Design the grip by which an operator cranks the handwheel of a small grinding workhead.

- It stands on the flat rear face of the wheel's rim, parallel to the wheel's axis.
- The rim has an M8 tapped hole right through its 13.5 mm width, centred 7.5 mm from its outer edge, which is rounded to a 1.2 mm radius.
- The wheel is cranked clockwise, seen from the grip's side, at up to 30 turns a minute. The grip must not unscrew.
- The hand pushes sideways with up to 30 N, at worst at the far end.
- Room: 30 mm across and 100 mm out from the rim, because the grip swings down toward the machine table.
- Hands are oily, and there is abrasive dust.
- Yearly need: 500.

A fixed grip is enough at 30 turns a minute, as the hand can slip round it. It is round all over, so it is turned in one piece from free-cutting steel 11SMnPb30, and chromed against oily hands.

The grip is 81 mm long. It narrows slightly from a 12.5 mm foot to a 12 mm neck, which leaves a hollow for the finger nearest the rim, then swells to 22 mm at 54 mm out to fill the palm. The rim allows no wider foot: one of 16 mm would reach 8 mm from the hole's centre, 0.5 mm past the rim's outer edge, where its sharp corner could catch a hand. The edge's rounding leaves the rim flat only to 7.5 − 1.2 = 6.3 mm from the hole's centre, and the foot ends at 6.25 mm.

The M8 shank is 12 mm long, so it stays inside the 13.5 mm rim. Its first 2 mm are undercut to 6.2 mm, below the thread's root, so that the threading tool can run out and the foot pulls up flat. This is the weakest section: 30 N at the tip gives 30 × 83 / 23.4 mm³ = 106 MPa, which is low for this steel.

Clockwise cranking makes the hand drag the grip in its loosening direction, so the thread goes in with thread-locker.

The part in CadQuery (millimetres):

```python
"""Crank handle."""

import math

import cadquery as cq

HANDLE_FOOT, HANDLE_NECK, HANDLE_BELLY, HANDLE_L = 12.5, (12, 22), (22, 54), 81  # the foot stays on the flat of the rim
HANDLE_SHANK, HANDLE_RELIEF = 12, (6.2, 2)

neck, belly = ((d / 2, z) for d, z in (HANDLE_NECK, HANDLE_BELLY))
foot, tip = (HANDLE_FOOT / 2, 0), (1.5, HANDLE_L - 0.6)
waist = ((neck[0] + belly[0]) / 2, (neck[1] + belly[1]) / 2)

# the arc from the foot runs upright into the neck
flare = foot[0] - neck[0]
foot_r = (flare**2 + neck[1] ** 2) / (2 * flare)
foot_mid = (neck[0] + foot_r - math.sqrt(foot_r**2 - (neck[1] / 2) ** 2), neck[1] / 2)

grip = (
    cq.Workplane("XZ")
    .moveTo(*foot)
    .threePointArc(foot_mid, neck)
    .tangentArcPoint(waist, relative=False)
    .tangentArcPoint(belly, relative=False)
    .tangentArcPoint(tip, relative=False)
    .lineTo(0.6, HANDLE_L)
    .lineTo(0, HANDLE_L)
    .lineTo(0, 0)
    .close()
    .revolve(360, (0, 0, 0), (0, 1, 0))
)
relief = cq.Workplane("XY").circle(HANDLE_RELIEF[0] / 2).extrude(-HANDLE_RELIEF[1])
thread = (
    cq.Workplane("XY", origin=(0, 0, -HANDLE_SHANK))
    .circle(8 / 2)  # M8
    .extrude(HANDLE_SHANK - HANDLE_RELIEF[1])
    .faces("<Z")
    .chamfer(1)
)

result = grip.union(relief).union(thread)
```
